The first link of a medical arm is a metal beam with a vertical joint at each end, 300 mm apart. It needs a smooth cover that can be wiped. Heights are from the beam's top face.

- The beam is 104 mm wide at the joints and 84 mm between them.
- It turns on a column 110 mm across, whose top is at -64. Drips must not run into that joint.
- At the elbow, a moving cover 120 mm across ends at -47.
- Cables arch over the beam, with their middle at height 56 above the shoulder and 89 above the elbow.
- M4 threads in the top face, halfway along, 35 mm to each side.
- A loose domed cap, 98 mm across, hides the screws. It has a 51.4 mm spigot and two magnets, 6 x 3 mm, 72 mm apart along the arm.
- A tray closes the underside.
- 20 a year.

One sintered shell of PA12, painted, covers the beam without a lengthwise seam. At 20 a year a mould would not pay. The walls are 2.5 mm.

The roof follows the cables. It rises by 35 mm between shoulder and elbow, so the inside is 72 mm above the beam at one end and 107 mm at the other. The lower edge rises by the same step and stays 2 mm above the moving elbow cover.

At the shoulder the hood is 118 mm across. It hangs 16 mm over the column's top with a gap of 1.5 mm, so that drips run off outside. The elbow end is 126 mm across.

Two bosses stand on the beam. Their M4 screws go in from above through 8 mm bores, and the cap covers these. The roof has a 52 mm hole for the cap's spigot, and two pockets for magnets that hold the cap without tools.

Each end has a ledge inside, 40 mm wide and 5 mm thick, that reaches in to 46 mm from the joint's axis and rests on the beam's top face. The ledges keep the hood from tipping along the arm. The two bosses alone, 90 mm tall and 13 mm across with an 8 mm bore, are too slender for that: a push of 5 N on one end, 200 mm from the screws, would tilt the hood by 5 x 200 x 90 / (2 x 1700 MPa x 1200 mm^4) = 0.022 rad; that end would sink 4.4 mm, and the hood would rub on the elbow cover or the column.

CAD program (CadQuery, mm):

```python
"""Arm hood. Here z counts from the floor, and the beam's top face lies at LINK_TOP = 1329."""

import math
import cadquery as cq

UPPER = 300
SHOULDER_Z = 1289
LINK_HIGH = 40
WALL = 2.5                                               # printed covers
HOOD_R, HOOD_FAR_R, HOOD_WEB, HOOD_LOW, HOOD_HIGH, HOOD_RISE, HOOD_RAMP = 59, 63, 54, 1249, 155, 35, (64, 234)
HOOD_SCREWS = [(UPPER / 2, -35), (UPPER / 2, 35)]
LEDGE_IN, LEDGE_WIDE, LEDGE_T = 46, 40, 5                # LEDGE_IN counts from the joint's axis
DOME_SPIGOT = 52
DOME_MAGNETS, SMALL_MAGNET_D, SMALL_MAGNET_T = [(-36, 0), (36, 0)], 6, 3
CLEAR = {2.5: 2.9, 3: 3.4, 4: 4.5, 5: 5.5, 6: 6.6, 8: 9}
HEAD_D = {2.5: 4.5, 3: 5.5, 4: 7, 5: 8.5, 6: 10, 8: 13}

HOOD_TOP = cq.Plane(
    origin=(sum(HOOD_RAMP) / 2, 0, HOOD_LOW + HOOD_HIGH + HOOD_RISE / 2),
    xDir=(HOOD_RAMP[1] - HOOD_RAMP[0], 0, HOOD_RISE),
    normal=(-HOOD_RISE, 0, HOOD_RAMP[1] - HOOD_RAMP[0]),
)
LINK_TOP = SHOULDER_Z + LINK_HIGH


def hood_plan(inset, z):
    """The hood's outline at height z: two round ends and a web, the inside corners rounded."""
    near, far, web, blend = HOOD_R - inset, HOOD_FAR_R - inset, HOOD_WEB - inset, 14 + inset
    # centres of the corner arcs, counted from the round ends' axes
    cy = web + blend
    near_cx = math.sqrt((near + blend) ** 2 - cy ** 2)
    far_cx = math.sqrt((far + blend) ** 2 - cy ** 2)
    # where the corner arcs meet the round ends
    near_x, near_y = near_cx * near / (near + blend), cy * near / (near + blend)
    far_x, far_y = UPPER - far_cx * far / (far + blend), cy * far / (far + blend)
    return (
        cq.Workplane("XY", origin=(0, 0, z))
        .moveTo(near_x, -near_y)
        .threePointArc((-near, 0), (near_x, near_y))
        .tangentArcPoint((near_cx, web), relative=False)
        .lineTo(UPPER - far_cx, web)
        .tangentArcPoint((far_x, far_y), relative=False)
        .threePointArc((UPPER + far, 0), (far_x, -far_y))
        .tangentArcPoint((UPPER - far_cx, -web), relative=False)
        .lineTo(near_cx, -web)
        .tangentArcPoint((near_x, -near_y), relative=False)
        .close()
    )


def hood_side(low, high):
    """What lies between two copies of the hood's stepped line, seen from the side (x, z)."""
    def line(z):
        return [(-100, z), (HOOD_RAMP[0], z), (HOOD_RAMP[1], z + HOOD_RISE), (UPPER + 100, z + HOOD_RISE)]

    return (
        cq.Workplane("XZ", origin=(0, 100, 0))
        .polyline(line(HOOD_LOW + low) + line(HOOD_LOW + high)[::-1])
        .close()
        .extrude(200)
        .edges("|Y")
        .edges(cq.selectors.BoxSelector((0, -1, 0), (UPPER, 1, 2000)))
        .fillet(40)
    )


def hood_body(inset):
    return (
        hood_plan(inset, HOOD_LOW - 50)
        .extrude(350)
        .intersect(hood_side(-inset, HOOD_HIGH - inset))
        .edges("not |Y")
        .filter(lambda e: e.Center().z > HOOD_LOW + HOOD_HIGH - 10)  # the rim of the top
        .fillet(4.5 - inset)
    )


def make_arm_hood():
    bosses = (
        cq.Workplane("XY", origin=(0, 0, LINK_TOP))
        .pushPoints(HOOD_SCREWS)
        .circle(13 / 2)
        .extrude(HOOD_LOW + 300 - LINK_TOP)
        .cut(cq.Workplane(HOOD_TOP).workplane(offset=-1).rect(200, 200).extrude(301))
    )

    # they rest on the beam and keep the hood from tipping
    middle = cq.Workplane("XY", origin=(UPPER / 2, 0, LINK_TOP - 1))
    ledges = (
        hood_plan(1, LINK_TOP)
        .extrude(LEDGE_T)
        .intersect(middle.rect(UPPER + 200, LEDGE_WIDE).extrude(LEDGE_T + 2))
        .cut(middle.rect(UPPER + 2 * LEDGE_IN, 200).extrude(LEDGE_T + 2))
    )

    # counterbored holes for M4 cap screws
    screws = cq.Workplane("XY", origin=(0, 0, LINK_TOP)).pushPoints(HOOD_SCREWS).circle(CLEAR[4] / 2).extrude(304)
    heads = cq.Workplane("XY", origin=(0, 0, LINK_TOP + 4)).pushPoints(HOOD_SCREWS).circle((HEAD_D[4] + 1) / 2).extrude(300)

    spigot = cq.Workplane(HOOD_TOP).workplane(offset=-10).circle(DOME_SPIGOT / 2).extrude(15)
    magnet_bosses = (
        cq.Workplane(HOOD_TOP)
        .workplane(offset=-SMALL_MAGNET_T - 2)
        .pushPoints(DOME_MAGNETS)
        .circle((SMALL_MAGNET_D + 4) / 2)
        .extrude(SMALL_MAGNET_T + 1)
    )
    magnets = (
        cq.Workplane(HOOD_TOP)
        .workplane(offset=-SMALL_MAGNET_T)
        .pushPoints(DOME_MAGNETS)
        .circle((SMALL_MAGNET_D + 0.2) / 2)
        .extrude(SMALL_MAGNET_T + 1)
    )

    return (
        hood_body(0)
        .cut(hood_body(WALL))
        .union(bosses)
        .union(ledges)
        .cut(screws)
        .cut(heads)
        .cut(spigot)
        .union(magnet_bosses)
        .cut(magnets)
    )


result = make_arm_hood()
```
